A glass lathe's spindles are held endways by rings fixed on the shaft beside their ball bearings. Design that ring.

The shaft is 25 mm in diameter. The ring must touch only the bearing's inner ring, which is 28.8 mm across. Zero is the bearing face it touches. The same ring has to work on either side of a bearing:
- On one side the housing reaches out to 4 mm, and a retaining ring leaves a 32.5 mm opening.
- On the other side a lip with a 33 mm opening ends at 2 mm. Screw heads then stand out to 6 mm, leaving a 45 mm circle free.

It turns at up to 96 rpm and holds 50 N along the shaft. The fitter must be able to set it by hand during assembly. We need 120 a year, for a dry indoor workshop.

Two diameters solve the two sides. A 28.5 mm nose bears on the inner ring alone and passes the retaining ring with 2 mm to spare all round. It is 5 mm long, so the larger body stays 1 mm clear of the housing that reaches out 4 mm. The body is 40 mm across, which leaves 2.5 mm to the screw heads on the other side.

The body is 16 mm long, with one M6 thread through its middle for a set screw. That holds 50 N easily and lets the fitter push the collar up to the bearing before locking it.

The bore is 25.02 mm, so the collar slides on by hand. It is turned from free-cutting steel bar in one piece and tapped across. The edges at both ends are chamfered only 0.3 mm, because the nose is less than 2 mm thick and needs its end face. The body's rim beside the nose has the same 0.3 mm chamfer: the fitter's fingers can meet it as they grip the collar, and chamfers at the two ends alone would leave it sharp.

The model, in CadQuery:

```python
"""Spindle collar."""

import cadquery as cq

SPINDLE_BEARING_BORE = 25  # 6805
COLLAR_D, COLLAR_L, COLLAR_NOSE_D, COLLAR_NOSE = 40, 16, 28.5, 5
SLIP = 0.02
COLLAR_EDGE = 0.3
COLLAR_SCREW = 6

nose = (
    cq.Workplane("XY")
    .circle(COLLAR_NOSE_D / 2)
    .extrude(COLLAR_NOSE)
    .faces("<Z")
    .edges()
    .chamfer(COLLAR_EDGE)
)

# the body's rim beside the nose is chamfered too
collar = (
    cq.Workplane("XY", origin=(0, 0, COLLAR_NOSE))
    .circle(COLLAR_D / 2)
    .extrude(COLLAR_L)
    .edges("%CIRCLE")
    .chamfer(COLLAR_EDGE)
    .union(nose)
)

# the spindle's bore, chamfered at both ends
collar = (
    collar.faces(">Z")
    .workplane()
    .hole(SPINDLE_BEARING_BORE + SLIP)
    .edges(cq.selectors.RadiusNthSelector(0))
    .chamfer(COLLAR_EDGE)
)

# a tapped hole from the rim into the bore
screw_hole = (
    cq.Workplane("YZ", origin=(0, 0, COLLAR_NOSE + COLLAR_L / 2))
    .circle(COLLAR_SCREW / 2)
    .extrude(COLLAR_D)
)

result = collar.cut(screw_hole)
```
